- Carries one gear and drives a leg at each end of a walking toy, the legs half a turn apart.
- Measured along the shaft from the middle of the case (mm):
  - Bearings: 2.15 closed holes in both walls, whose outer faces are at ±6.4. The shaft is pushed in from the plus side with its gear on.
  - Partition: 3.4 hole, −1.1 to −0.1.
  - Gear: pressed on from the plus end, to stop at 0.2. It grips with a 1.98 bore from 2.65 to 4.65 and is 2.1 wide before that.
  - Leg drives: acetal, 1.48 square holes, pressed on at each end, inner faces at ±6.55, outer faces at ±9.8.
- The shell stands at ±10.05.
- Loads: 28 N mm of twist, 14 N sideways at a leg (±8.9).
- 100,000 a year; about 210 rpm.

The shaft must pass through a closed 2.15 mm hole, so nothing on the leading end may exceed its own 2.0 mm diameter. The 1.5 mm squares are formed within that circle, which trims their corners slightly. They hold the leg drives at exact quarter turns, so setting them half a turn apart needs no measuring.

Each square starts at ±6.55. Its shoulder stops the leg drive there and leaves 0.15 mm of end float to the case. At that section 14 N acts 2.35 mm out: 33 N mm on 1.5³ / 6 mm³ is about 60 MPa. Twist adds about 40 MPa of shear. Steel carries both easily.

A collar 3.0 mm across and 0.6 mm thick stops the gear at 0.2 and passes into the partition's hole. Heading upsets it from wire with little waste. Only the length under the gear's tight bore, from 2.65 to 4.65, is knurled, so the bearing lengths stay smooth. A plain shaft would hold the gear by 0.02 mm of squeeze alone, which moulding tolerance and creep can use up. The straight knurl has 24 crests, 2.08 mm across: the gear's 2.1 mm bore passes over them with 0.02 mm to spare, and they cut 0.05 mm deep into the 1.98 mm bore. There 28 N mm is 28 N at 1 mm, on 24 × 0.05 × 2 = 2.4 mm² of acetal: about 12 MPa, which it bears well. The ends are pointed by 0.35 mm to find their holes.

The model, in FreeCAD:

```python
"""Crankshaft."""

import FreeCAD as App
import Part
from FreeCAD import Vector

WALL = 1.0
FLOAT = 0.15  # end float on each side of a wheel
CRANKSHAFT_D = 2.0
CRANK_SQUARE = 1.5
CRANK_POINT = 0.35
KNURL_FROM, KNURL_TO = 2.65, 4.65  # under the gear's tight bore
KNURL_D, KNURL_DEPTH, KNURL_GROOVES = 2.08, 0.1, 24  # the gear's wide bore, 2.1, passes over the crests
SHAFT_CHAMFER = 0.2
CRANK_COLLAR_D = 3.0
COLLAR_LENGTH = 0.6
CASE_HALF, SPRING_ROOM = 6.4, 4.3
CASE_FLOOR = CASE_HALF - WALL
PARTITION_FROM = SPRING_ROOM - CASE_FLOOR
PARTITION_TO = PARTITION_FROM + WALL
TRAIN_FROM = PARTITION_TO + FLOAT
FIRST_PLANE = TRAIN_FROM + FLOAT
THRUST_GAP = 0.1
LEG_FROM = 7.9
LEG_THICKNESS = 2.0
LEG_TO = LEG_FROM + LEG_THICKNESS
ECCENTRIC_FROM, CRANKSHAFT_HALF = CASE_HALF + FLOAT, LEG_TO - THRUST_GAP


def stepped_section(steps, point=SHAFT_CHAMFER):
    """Half section of a spindle from (from, to, diameter) steps, with a lead-in at each end."""
    corners = [(d / 2, z) for start, end, d in steps for z in (start, end)]
    (first_r, first_z), (last_r, last_z) = corners[0], corners[-1]
    outline = [(0, first_z), (first_r - point, first_z), (first_r, first_z + point), *corners[1:-1],
               (last_r, last_z - point), (last_r - point, last_z), (0, last_z), (0, first_z)]
    return Part.Face(Part.makePolygon([Vector(r, 0, z) for r, z in outline]))


collar = FIRST_PLANE - COLLAR_LENGTH
# The crank gear is pressed up to the collar
section = stepped_section([(-CRANKSHAFT_HALF, collar, CRANKSHAFT_D), (collar, FIRST_PLANE, CRANK_COLLAR_D),
                           (FIRST_PLANE, KNURL_FROM, CRANKSHAFT_D), (KNURL_FROM, KNURL_TO, KNURL_D),
                           (KNURL_TO, CRANKSHAFT_HALF, CRANKSHAFT_D)], CRANK_POINT)
shaft = section.revolve(Vector(0, 0, 0), Vector(0, 0, 1), 360)

# Grooves of the straight knurl that grips the gear's hub
reach = 1.25 * KNURL_DEPTH
root = KNURL_D / 2 - KNURL_DEPTH
triangle = Part.makePolygon([Vector(root, 0, KNURL_FROM), Vector(root + reach, -reach, KNURL_FROM),
                             Vector(root + reach, reach, KNURL_FROM), Vector(root, 0, KNURL_FROM)])
groove = Part.Face(triangle).extrude(Vector(0, 0, KNURL_TO - KNURL_FROM))
shaft = shaft.cut([groove.rotated(Vector(0, 0, 0), Vector(0, 0, 1), i * 360 / KNURL_GROOVES)
                   for i in range(KNURL_GROOVES)])

# Squares clock the eccentrics, and their shoulders set the end float
length = CRANKSHAFT_HALF - ECCENTRIC_FROM
for side in (-1, 1):
    bottom = ECCENTRIC_FROM if side > 0 else -CRANKSHAFT_HALF
    around = Part.makeCylinder(CRANKSHAFT_D, length, Vector(0, 0, bottom))
    square = Part.makeBox(CRANK_SQUARE, CRANK_SQUARE, length,
                          Vector(-CRANK_SQUARE / 2, -CRANK_SQUARE / 2, bottom))
    shaft = shaft.cut(around.cut(square))

result = shaft.removeSplitter()
Part.show(result)
```
